- The end jaw of a bar clamp, which must slide off the bar and latch on again by hand.
- Datum: the bar's middle and its head end; x runs toward the work, y toward the pad.
- Pad: back face at x 63.5, centre at y 79.5, slides down onto a T 25 mm wide and 4.5 mm thick. It takes 1,330 N away from the work.
- Bar: 19 × 6 mm. Under load it slopes about 1.7° in the jaw.
- Lock pin: 5 × 24 mm, at (16, 9), must rise 3.6 mm and carry the full force. A 6 mm spring on each side presses it down from y 26.
- Latch: two arms straddle the jaw, 17.6 mm apart, on a 5 mm pivot at (−0.5, 16.5).
- A shell, 20.6 mm wide inside, covers the lower part; its 5 mm pin crosses at (43.5, 19).
- 20,000 a year, damp workshop.

The arm carries 1,330 × 79.5 = 106 N·m into the bar. A 20 mm wide moulding in PA6-GF30 spreads from the pad down to a long foot. Three windows leave a frame with thinner, more even walls.

The socket starts at 19.3 × 6.3 mm and flares by 1.7° toward both ends. The sloping bar then lies along the floor and doesn't dig into the lip. A deep rib under the mouth, down to y −20.8, backs the place where it presses.

The lock pin rides in an upright slot, 5.4 mm wide. Its walls are square to the bar, so clamping force cannot lift the pin, and the slot's top limits its rise. Open pockets on each side hold the springs.

The foot is recessed 1.4 mm a side, to let the latch's arms pass. Narrow slots core the thick junctions from the far side. Two side cores, meeting at the lock pin, form the socket.

The part in FreeCAD (millimetres):

```python
"""End jaw."""

import math

import FreeCAD as App
import Part
from FreeCAD import Vector

EDGE = 1.2
END_BLEND = 1.5
DRAFT = 1
CORE_DRAFT = 0.6
PLAY = 0.2
ARM_W = 20
BAR_H = 19
BAR_R = 1
NOTCH_DEPTH = 3
BAR_T = 6
LOCK_X = 16
PAD_Y = 79.5
END_SEAT_X = 63.5
FLANGE_X, FLANGE_T, FLANGE_H, FLANGE_W = 6.5, 4.5, 41, 25
BARB = [(15, 0), (14.5, 0.7), (12, 0)]  # (y, depth) of the groove across the flange, into which the pad snaps
END_SEAT = (END_SEAT_X, PAD_Y, 0)
BASE_TOP = 28
BASE_TAIL = -18
BASE_FACE = 53
BASE_PIN = (43.5, 19)
WINDOW_R = 3
WINDOW_BOW = 106
END_ARM = [(-8, 19.5, 30, 114), (END_SEAT_X, 97.5, 1.5), (END_SEAT_X, 57.5, 1.5, -34), (52, 31, 3), (54, 27.5, 3), (54, 21, 1.5)]
END_WINDOWS = [[(42, 81, WINDOW_R, WINDOW_BOW), (60, 90.5, WINDOW_R), (60, 63.5, WINDOW_R), (53.5, 58.5, WINDOW_R)],
               [(18.5, 60, WINDOW_R, WINDOW_BOW), (36.5, 77, WINDOW_R), (52, 52.5, WINDOW_R), (47.5, 44, WINDOW_R)],
               [(2, 30, WINDOW_R, WINDOW_BOW), (13.5, 54, WINDOW_R, 150), (44.5, 40, WINDOW_R), (44.5, 30, WINDOW_R)]]
PIN_D = 5
CATCH_PIVOT, LOCK_Y, LOCK_LIFT, SPRING_TOP = (-0.5, 16.5), BAR_H / 2 - NOTCH_DEPTH + PIN_D / 2, 3.6, 26
FOOT_SINK, FOOT_WEB, BLADE_W, BLADE_Z, BELL_XS, BELL_DRAFT = 1.4, 4.4, 2, 5, (11.5, 27.5), 1.7
FOOT = [(49.8, 17.5, 3), (49.4, -20.8, 2), (41.5, -20.8, 1.5), (41.4, -14.5, 1.5), (6, -14, 2, 80)]  # a deep rib under the mouth
FOOT_RECESS = [(-10, BASE_TOP, 1), (37, BASE_TOP, 2), (37, 13.5, 1), (44.5, 13.5, 0.5), (44.5, -15, 0.5), (-10, -17, 1)]
FOOT_POCKETS = [[(-2.5, 22.5, 1), (-1.5, 26.5, 1), (9.5, 26.5, 1.5), (9.5, 13.3, 1.5), (5, 13.3, 1.5), (5, 22.5, 4)],
                [(22.5, 12.5, 2), (22.5, 26.5, 2), (45, 26.5, 1), (45, 24, 1), (38.5, 24, 4), (38.5, 14.5, 4), (45, 14.5, 0.8),
                 (45, 12.5, 0.8)], [(43.8, -17, 1.4), (43.8, -13, 1.4), (46.8, -13, 1.4), (46.8, -17, 1.4)]]
END_CORINGS = [((-0.5, 29.5), (0.5, 31.5)), ((16, 58.5), (22, 54.5)), ((38.5, 79.5), (41, 76)), ((59.5, 91.5), (61, 92.5)),
               ((54.5, 54.5), (59, 58.5)), ((48.3, 43), (48.3, 30)), ((48.3, 30), (50, 23.5))]  # thick nodes, from the far side
CATCH_SEAT = LOCK_Y + PIN_D / 2
CATCH_SPRING = (0.6, 6, 8, 20, SPRING_TOP - CATCH_SEAT)


def side(start, end, bow):
    """A line or arc of a clockwise outline, as a function that gives a point's depth inside it and the way inward."""
    along = (end - start).normalize()
    inward = Vector(along.y, -along.x, 0)
    if not bow:
        return lambda point: ((point - start).dot(inward), inward)
    rise = math.sqrt(bow**2 - ((end - start).Length / 2) ** 2)
    centre = (start + end) * 0.5 + inward * math.copysign(rise, bow)

    def arc(point):
        ray = centre - point
        depth = bow - math.copysign(ray.Length, bow)
        return depth, ray.normalize() * math.copysign(1, bow)

    return arc


def meet(point, first, second, depth):
    """The point near a corner that lies equally deep inside both of its sides."""
    for _ in range(20):
        (depth_1, n1), (depth_2, n2) = first(point), second(point)
        e1, e2 = depth - depth_1, depth - depth_2
        det = n1.x * n2.y - n1.y * n2.x
        point = point + Vector((e1 * n2.y - e2 * n1.y) / det, (e2 * n1.x - e1 * n2.x) / det, 0)
    return point


def radius_arc(start, end, radius):
    """The short arc between two points. It bulges to the left, or to the right with a negative radius."""
    half = (end - start) * 0.5
    sag = abs(radius) - math.sqrt(radius**2 - half.Length**2)
    left = Vector(-half.y, half.x, 0).normalize()
    return Part.Arc(start, start + half + left * math.copysign(sag, radius), end).toShape()


def outline(corners):
    """A profile of lines and arcs with rounded corners, listed clockwise. Profiles are functions from an inset to a wire."""
    corners = [(*corner, 0, 0)[:4] for corner in corners]
    points = [Vector(x, y, 0) for x, y, _, _ in corners]
    sides = [side(start, end, corner[3]) for start, end, corner in zip(points, points[1:] + points[:1], corners)]

    def profile(inset):
        stops = []
        for i, (point, (_, _, radius, _)) in enumerate(zip(points, corners)):
            before, after = sides[i - 1], sides[i]
            n1, n2 = before(point)[1], after(point)[1]
            turn = math.copysign(radius, n1.y * n2.x - n1.x * n2.y)  # negative in a hollow corner
            centre = meet(point, before, after, turn if radius else inset)
            reach = turn - inset if radius else 0
            stops.append((centre - before(centre)[1] * reach, centre - after(centre)[1] * reach, reach))
        edges = []
        position = stops[0][1]
        for (_, _, _, bow), (arrive, leave, reach) in zip(corners, stops[1:] + stops[:1]):
            if bow:
                edges.append(radius_arc(position, arrive, bow - inset))
            else:
                edges.append(Part.LineSegment(position, arrive).toShape())
            if reach:
                edges.append(radius_arc(arrive, leave, reach))
            position = leave
        return Part.Wire(edges)

    return profile


def oblong(centre, length, height, radius=0):
    x, y = centre
    return outline([(x + i * length / 2, y + j * height / 2, radius) for i, j in ((1, 1), (1, -1), (-1, -1), (-1, 1))])


def disc(centre, diameter):
    return lambda inset: Part.Wire([Part.makeCircle(diameter / 2 - inset, Vector(*centre, 0))])


def slot(start, end, width):
    start, end = Vector(*start, 0), Vector(*end, 0)
    along = (end - start).normalize()
    across = Vector(-along.y, along.x, 0)

    def profile(inset):
        radius = width / 2 - inset
        tip, flank = along * radius, across * radius
        return Part.Wire([
            Part.LineSegment(start + flank, end + flank).toShape(),
            Part.Arc(end + flank, end + tip, end - flank).toShape(),
            Part.LineSegment(end - flank, start - flank).toShape(),
            Part.Arc(start - flank, start - tip, start + flank).toShape(),
        ])

    return profile


def prism(profile, start, end, taper=CORE_DRAFT):
    """The profile extruded from one level to another, narrowing on its way."""
    inset = abs(end - start) * math.tan(math.radians(taper))
    wires = [profile(amount).translated(Vector(0, 0, level)) for level, amount in ((start, 0), (end, inset))]
    return Part.makeLoft(wires, True, True)


def slab(profile, width, edge=EDGE):
    """The profile drafted both ways from the parting plane. Its rim is rounded."""
    half = prism(profile, 0, width / 2, DRAFT)
    if edge:
        top = max(half.Faces, key=lambda face: face.CenterOfMass.z)
        half = half.makeFillet(edge, top.Edges)
    return half.fuse(half.mirror(Vector(0, 0, 0), Vector(0, 0, 1)))


def pockets(profile, width, depth=None, taper=DRAFT):
    """A drafted pocket in each side; without a depth they meet and make a window."""
    return [prism(profile, s * width / 2, s * (width / 2 - depth) if depth else 0, taper) for s in (1, -1)]


def bar_slot(start, end, taper=CORE_DRAFT):
    """The bar's guide, which widens toward its mouth."""
    guide = prism(oblong((0, 0), BAR_H + 1.5 * PLAY, BAR_T + 1.5 * PLAY, BAR_R), start, end, -taper)
    return guide.rotated(Vector(0, 0, 0), Vector(1, 1, 1), 120)  # x to y, y to z, z to x


def flange():
    """The T that a pad slides down; it tapers upward."""
    top, bottom, taper = FLANGE_H / 2, -FLANGE_H / 2, math.tan(math.radians(CORE_DRAFT))
    face = [(FLANGE_X + FLANGE_T / 2 - y * taper - depth, y) for y, depth in ((top, 0), *BARB, (bottom, 0))]
    plate = outline(face + [(FLANGE_X - FLANGE_T / 2 + y * taper, y) for y in (bottom, top)])
    neck = oblong((FLANGE_X / 2 - 1, -2), FLANGE_X, FLANGE_H - 6)
    return slab(plate, FLANGE_W, 0).fuse(slab(neck, FLANGE_T, 0))


def jaw_arm(corners, windows, blend, seat):
    arm = slab(outline(corners), ARM_W)
    for window in windows:
        for pocket in pockets(outline(window), ARM_W):
            arm = arm.cut(pocket)
    flats = [face for face in arm.Faces if abs(abs(face.CenterOfMass.z) - ARM_W / 2) < 1e-4]
    rims = [edge for face in flats for wire in face.Wires if not wire.isSame(face.OuterWire) for edge in wire.Edges]
    return arm.makeFillet(blend, rims).fuse(flange().translated(Vector(*seat)))


def end_jaw_cores():
    """Both halves of the bar's socket, which meet at the lock pin. Each mouth flares, so that the loaded bar lies flat in it."""
    return [core for bell, end in zip(BELL_XS, (BASE_TAIL, BASE_FACE))
            for core in (bar_slot(LOCK_X, end), bar_slot(bell, end, BELL_DRAFT))]


spring_room = oblong((LOCK_X, (SPRING_TOP + LOCK_Y + 2) / 2), CATCH_SPRING[1] + 4 * PLAY, SPRING_TOP - LOCK_Y - 2, 0.5)
jaw = jaw_arm(END_ARM + FOOT, END_WINDOWS, END_BLEND, END_SEAT)

# Coring, the socket, the springs' pockets, the lock pin's slot and two pin holes
cores = pockets(outline(FOOT_RECESS), ARM_W, FOOT_SINK)
for pocket in (*map(outline, FOOT_POCKETS), spring_room):
    cores += pockets(pocket, ARM_W, (ARM_W - FOOT_WEB) / 2, CORE_DRAFT)
cores += [prism(slot(*ends, BLADE_W), -ARM_W / 2, BLADE_Z) for ends in END_CORINGS]
cores += end_jaw_cores()
lock_slot = slot((LOCK_X, LOCK_Y - PLAY), (LOCK_X, LOCK_Y + LOCK_LIFT - PLAY / 2), PIN_D + 2 * PLAY)
for hole in (lock_slot, disc(CATCH_PIVOT, PIN_D + 1.5 * PLAY), disc(BASE_PIN, PIN_D + 1.5 * PLAY)):
    cores += pockets(hole, ARM_W, taper=CORE_DRAFT)
for core in cores:
    jaw = jaw.cut(core)

result = jaw.removeSplitter()
Part.show(result)
```
